One side of a robot forearm's nose must hold a wrist bearing and a home switch. From the wrist axis, the nose's 1.5 mm top and bottom sheets have their inner faces 29.5 mm above and below, and a bent front strip closes it, with its inner face 29.5 mm ahead and 45° slopes that take 16 mm off its outer corners above and below. The forearm's wider body, with its cover, begins 34 mm behind. The bearing sits in a welded bush with a 27.8 mm spigot; behind the plate the bush is 31 mm across. The switch is 12 × 6 × 3 mm, and must face a magnet in the wrist's cheek, which passes 1 mm outside the plate at 18.5 mm radius; its thin lead goes back under the cover. The bearing's load is up to 50 N. Twenty are made yearly.

With only 1 mm to the moving cheek, nothing may stand proud outside. So the switch goes into the plate, not onto it: a 12.2 × 6.2 mm window lets it sit flush, and the rest of its 3 mm thickness is inside the nose. The window starts 17 mm behind the axis, which clears the bush by 1.5 mm and puts the switch in the magnet's path.

A 3 mm slot continues the window to 39 mm behind the axis. The lead lies in it and dips under the cover, which begins at 34 mm. The plate itself runs 44 mm back for the same reason.

Laser-cut 1.5 mm 5052-H32 matches the sheets that it is welded to, so both edges melt alike. The 28 mm hole carries 50 N at about 1.2 MPa. It also locates the bush for welding; the bearing's seat is bored afterwards.

The part in CadQuery (millimetres):

```python
"""Far nose plate. The wrist axis runs along x at y = -325, z = 0; -y is ahead, and the plate's outside is at x = -27."""

import cadquery as cq

FOREARM = 325  # elbow axis to wrist centre
PLAY = 0.2  # in all, on the length and the width of the switch's window
SHEET, BEND_R = 1.5, 1.5  # the gauge of the nose's sheets, and the inside of their bends
SWITCH = (12, 6, 3)  # potted Hall switch; it reads the field that crosses its flat faces
FORE = 62
NOSE_PLATE_Y = -281
NOSE_W, NOSE_L, NOSE_CHAMFER = 54, 31, 16
J5_BUSH_SPIGOT_D = 28
J5_SWITCH_R, LEAD_WAY = 17, (3, 10)  # in the nose's far wall

NOSE_TIP = -FOREARM - NOSE_L
NOSE_CORNERS = [(NOSE_TIP + NOSE_CHAMFER, -FORE / 2), (NOSE_TIP, NOSE_CHAMFER - FORE / 2), (NOSE_TIP, FORE / 2 - NOSE_CHAMFER), (NOSE_TIP + NOSE_CHAMFER, FORE / 2)]


def nose_plate(x):
    return (
        cq.Workplane("YZ", origin=(x, 0, 0))
        .polyline([*NOSE_CORNERS, (NOSE_PLATE_Y + SHEET, FORE / 2), (NOSE_PLATE_Y + SHEET, -FORE / 2)])
        .close()
        .offset2D(-SHEET, "intersection")
        .extrude(SHEET)
        .edges("|X")
        .filter(lambda edge: edge.Center().y < -FOREARM)
        .fillet(BEND_R)
        .moveTo(-FOREARM, 0)
        .circle(J5_BUSH_SPIGOT_D / 2)
        .cutBlind(SHEET)
    )


start = J5_SWITCH_R - FOREARM
window = SWITCH[0] + PLAY
lead = SWITCH[0] + LEAD_WAY[1]

result = (
    nose_plate(-NOSE_W / 2)  # with a window for the home switch and its lead
    .moveTo(start + window / 2, 0)
    .rect(window, SWITCH[1] + PLAY)
    .cutBlind(SHEET)
    .moveTo(start + lead / 2, 0)
    .rect(lead, LEAD_WAY[0])
    .cutBlind(SHEET)
)
```
